Design the nozzle for a small underwater thruster. It should raise the pull of a slow vehicle's propeller and keep fingers and cords off the blade tips.
- Propeller: 64 mm, four blades, 4,200 rpm, used in both directions but mostly driving water away from the motor. Datum is the motor's front flange; the blades lie between 50 and 62 mm from it. A zinc cap turns with the shaft and ends 81 mm from the datum.
- Motor nose: 25 mm across at its tip, 38 mm from the datum.
- Three arms, 14 mm wide, carry the nozzle. Their inner faces stand 41 mm from the axis and end 51 mm from the datum; each has a hole for an M3 screw at 46 mm.
- In the tightest place a screw head on another thruster's mount stands 44 mm from the axis, between 30 and 38 mm from the datum. The ear that it sits on stands 48 mm from the axis and ends 40 mm from the datum. Floats stand 60 mm from the axis.
- The vehicle's lifting cords are 4 mm thick, the lanyard of its stop switch 2 mm.
- Sea water, 80 m deep; now and then a blade may touch.
- 10 a year.

The nozzle is a round piece with a close bore, ten a year, so I turn it from bar. Acetal machines cleanly, takes up little water, so that the bore keeps its size, and a blade that touches it slides and isn't damaged. It can't corrode beside a metal propeller.

The bore is 66 mm, about 1 mm clear of the blades. The piece starts 36 mm from the datum with a 76 mm mouth, which curves into the bore over 12 mm. Water from round the motor follows that bell without breaking away, and the parallel bore begins at 48 mm, just before the blades.

Outside it is 79 mm for the first 17 mm, and the skirt of the inlet's guard brings that to 82 mm, so the arms bear on a true cylinder. Behind that it tapers from 82 to 74 mm, which leaves 4 mm at the thin end and lets the flow close behind it. The nozzle is 51 mm long, and 55 mm with the inlet's guard. In the tightest place the outside passes the other mount's screw head with 3 mm to spare.

The three M3 threads lie 10 mm from the mouth, where the wall inside the skirt is 6 mm thick, and are drilled in a jig.

With open ends, a 45 mm nozzle would keep fingers and cords off the blade tips from the side only: the blades would lie 14 mm behind the mouth and 19 mm inside the outlet, where a finger still reaches them. So each end has a guard of ring-shaped ribs, 1 mm thick and 4 mm deep, with milled gaps of 2.5 mm. Nine spokes keep a finger from spreading the ribs.

The outlet's guard is one piece with the nozzle. Its ribs stand 2 mm behind the end of the zinc cap, so the nozzle has to come off for a new cap. The inlet's guard has to be a piece of its own, since the propeller couldn't pass it, and I ask the arms' designer for it. It is an acetal disc, 82 mm across and 4 mm thick, that lies against the mouth. It has a 29 mm hole for the motor's nose, and six rings of gaps from 76 mm inward. Its skirt is 79.1 mm inside and reaches 16.5 mm over the nozzle, with three 3.4 mm holes 10 mm from the mouth.

This guard goes over the motor's nose first, with a gap of 2 mm at most, then comes the propeller, and then the nozzle, which slides into the skirt. The arms' three screws pass through the skirt and hold both. Without it a finger still reaches the blades from the motor's side, so the thruster mustn't run until it is on.

The lanyard of the stop switch would still slip through at 2 mm, so I ask its designer for 3 mm cord.

At the outlet 2,270 of 3,421 mm² stays open, so ribs and spokes fill 34%, and as much at the inlet. They will cost pull, perhaps all that the nozzle adds, so it must be measured with both guards on and compared with the bare propeller's. If it falls short, the gaps must grow, and the cords with them.

The part in FreeCAD (millimetres):

```python
"""Duct. Kort nozzle: a bell mouth, then a parallel bore round the blade tips, and a ribbed guard across the outlet.

z runs along the shaft, away from the motor. The datum, the motor's front flange, is at z = 78, and the mouth at z = 114.
"""

import math
import FreeCAD as App
import Part
from FreeCAD import Vector

DUCT_Z, DUCT_L, DUCT_D, DUCT_END_D, DUCT_BORE, DUCT_MOUTH, DUCT_LAND = 114, 51, 82, 74, 66, 76, 17
DUCT_SCREW_Z = 124
RIB_T, RIB_GAP, RIB_L, SPOKES = 1, 2.5, 4, 9    # the outlet's ribs start at z = 161, 2 behind the zinc cap
SEAT_D = 79                                     # takes the skirt of the inlet's guard, which is a piece of its own


def polar(radius, degrees):
    return radius * math.cos(math.radians(degrees)), radius * math.sin(math.radians(degrees))


def guard(outside, count, start):
    """Hub, ring-shaped ribs and spokes of a guard with `count` gaps; the spokes run 1 into the wall."""
    base = Vector(0, 0, start)
    hub = outside / 2 - (count - 1) * (RIB_GAP + RIB_T) - RIB_GAP
    pieces = [Part.makeCylinder(hub, RIB_L, base)]
    for k in range(count - 1):
        r = outside / 2 - k * (RIB_GAP + RIB_T) - RIB_GAP
        pieces.append(Part.makeCylinder(r, RIB_L, base).cut(Part.makeCylinder(r - RIB_T, RIB_L, base)))
    for k in range(SPOKES):
        spoke = Part.makeBox(outside / 2 + 1 - hub / 2, RIB_T, RIB_L, Vector(hub / 2, -RIB_T / 2, start))
        pieces.append(spoke.rotated(Vector(0, 0, 0), Vector(0, 0, 1), k * 360 / SPOKES))
    return pieces


ARMS = (0, 120, 240)
DUCT_END, DUCT_BELL = DUCT_Z + DUCT_L, 12
DUCT_OUTSIDE = [(SEAT_D / 2 - 0.5, DUCT_Z), (SEAT_D / 2, DUCT_Z + 0.5), (SEAT_D / 2, DUCT_Z + DUCT_LAND), (DUCT_D / 2, DUCT_Z + DUCT_LAND), (DUCT_END_D / 2, DUCT_END)]
DUCT_WALL = (SEAT_D - DUCT_BORE) / 2

# half section (radius, z) of the wall
points = [(DUCT_MOUTH / 2, DUCT_Z), *DUCT_OUTSIDE, (DUCT_BORE / 2, DUCT_END), (DUCT_BORE / 2, DUCT_Z + DUCT_BELL)]
points = [Vector(r, 0, z) for r, z in points]

# the bell's arc runs on tangent from the bore
flare = (DUCT_MOUTH - DUCT_BORE) / 2
bell_r = (flare**2 + DUCT_BELL**2) / (2 * flare)
half_angle = math.asin(DUCT_BELL / bell_r) / 2
middle = Vector(DUCT_BORE / 2 + bell_r * (1 - math.cos(half_angle)), 0, DUCT_Z + DUCT_BELL - bell_r * math.sin(half_angle))
bell = Part.Arc(points[-1], middle, points[0]).toShape()

profile = Part.Face(Part.Wire(Part.makePolygon(points).Edges + [bell]))
piece = profile.revolve(Vector(0, 0, 0), Vector(0, 0, 1), 360)
piece = piece.multiFuse(guard(DUCT_BORE, 8, DUCT_END - RIB_L)).removeSplitter()

# M3 screw holes, through the wall
for a in ARMS:
    at = Vector(*polar(SEAT_D / 2 + 1, a), DUCT_SCREW_Z)
    inward = Vector(*polar(-1, a), 0)
    piece = piece.cut(Part.makeCylinder(3 / 2, DUCT_WALL + 2, at, inward))

result = piece
Part.show(result)
```
